Empty bottles come from a customer's conveyor and pass on to a machine's own belt. Between the two they must slide over a small bridge without tipping.

Datum: front face of the frame's sill, and the floor.
- The sill's top is at 895 and is 40 deep, of 4 mm tube. Bottles slide at 900.
- The belt turns round a roller whose axis is 80 behind the datum and 873 high. Over the belt the radius is 27. Tensioning may bring the axis forward to 76.
- The bridge must never touch the belt.
- The smallest bottle is 35 across and weighs a few grams.
- It slides all day, dry, with no lubricant.
- One per machine, 40 machines a year.

Light bottles need low friction without grease, so the plate is acetal. A 5 mm strip on the sill puts its top exactly at 900.

The gap to the belt decides the rest. The plate reaches 67 back, 13 short of the roller's crown, which a 35 mm bottle bridges. At that point the belt's surface is at 873 + √(27² - 13²) = 896.7. A square edge with its underside at 895 would foul it. I therefore bevel the last 12 mm from below and leave a nose 1 mm thick. Its underside is at 899, 2.3 above the belt. With the roller fully forward 0.5 remains.

It is 140 wide. Two countersunk M5 screws, 100 apart and 20 from the front, hold it over the middle of the sill with their heads below the sliding face. The program leaves their holes out: drill them 5.5 through and countersink them at 90° to 11.2. It is sawn from strip, bevelled on the mill and drilled.

CAD program (build123d, mm):

```python
"""Dead plate. y runs back from the sill's front face; z = 0 is the sill's top, 895 above the floor; x = 0 is the plate's middle."""

from collections import defaultdict
from functools import cache
from build123d import *

X, Y, Z = Vector(1, 0, 0), Vector(0, 1, 0), Vector(0, 0, 1)
CUT = Mode.SUBTRACT
DEAD_PLATE, DEAD_PLATE_NOSE = (140, 67, 5), (12, 1)  # its bevelled nose ends 13 short of the tail roller's crown
PITCH = {3: 0.5, 4: 0.7, 5: 0.8, 6: 1, 8: 1.25, 10: 1.5, 16: 1.5, 20: 2.5}
HOLES = defaultdict(list)  # the hole table; it is empty here, so the two screw holes, at x = -50 and 50, y = 20, are not drawn
SECTION_PLANE = {"X": Plane.YZ, "Y": Plane.XZ, "Z": Plane.XY}
ALONG = {"X": X, "Y": Y, "Z": Z}


def run(sketch, axis, start, end, mode=Mode.ADD):
    """Extrudes a section along an axis. The section's coordinates are y, z for X; x, z for Y; x, y for Z."""
    extrude((SECTION_PLANE[axis] * sketch).moved(Location(ALONG[axis] * start)), amount=end - start, dir=ALONG[axis], mode=mode)


def prism(points, axis, start, end, mode=Mode.ADD):
    run(Face(Wire.make_polygon(points)), axis, start, end, mode)


def drill(name):
    """Cuts the holes of a piece's table. A blind thread is drilled three pitches deeper."""
    patterns = defaultdict(list)
    for hole in HOLES[name]:
        patterns[hole.d, hole.depth, hole.kind].append(Plane(origin=hole.at, z_dir=hole.way))
    from_mouth = dict(align=(Align.CENTER, Align.CENTER, Align.MIN), mode=CUT)
    for (d, depth, kind), mouths in patterns.items():
        with Locations(*mouths):
            Cone(d / 2, d / 2 - depth, depth, **from_mouth) if kind == "sunk" else Cylinder(d / 2, depth, **from_mouth)
            if kind == "blind":
                Cylinder((d - PITCH[d]) / 2, depth + 3 * PITCH[d], **from_mouth)


def about(size, middle=0):
    return middle - size / 2, middle + size / 2


@cache
def make_dead_plate():
    with BuildPart() as part:
        (w, l, t), (bevel, tip) = DEAD_PLATE, DEAD_PLATE_NOSE
        prism([(0, 0), (l - bevel, 0), (l, t - tip), (l, t), (0, t)], "X", *about(w))
        drill("Dead plate")
    return part.part


result = make_dead_plate()
```
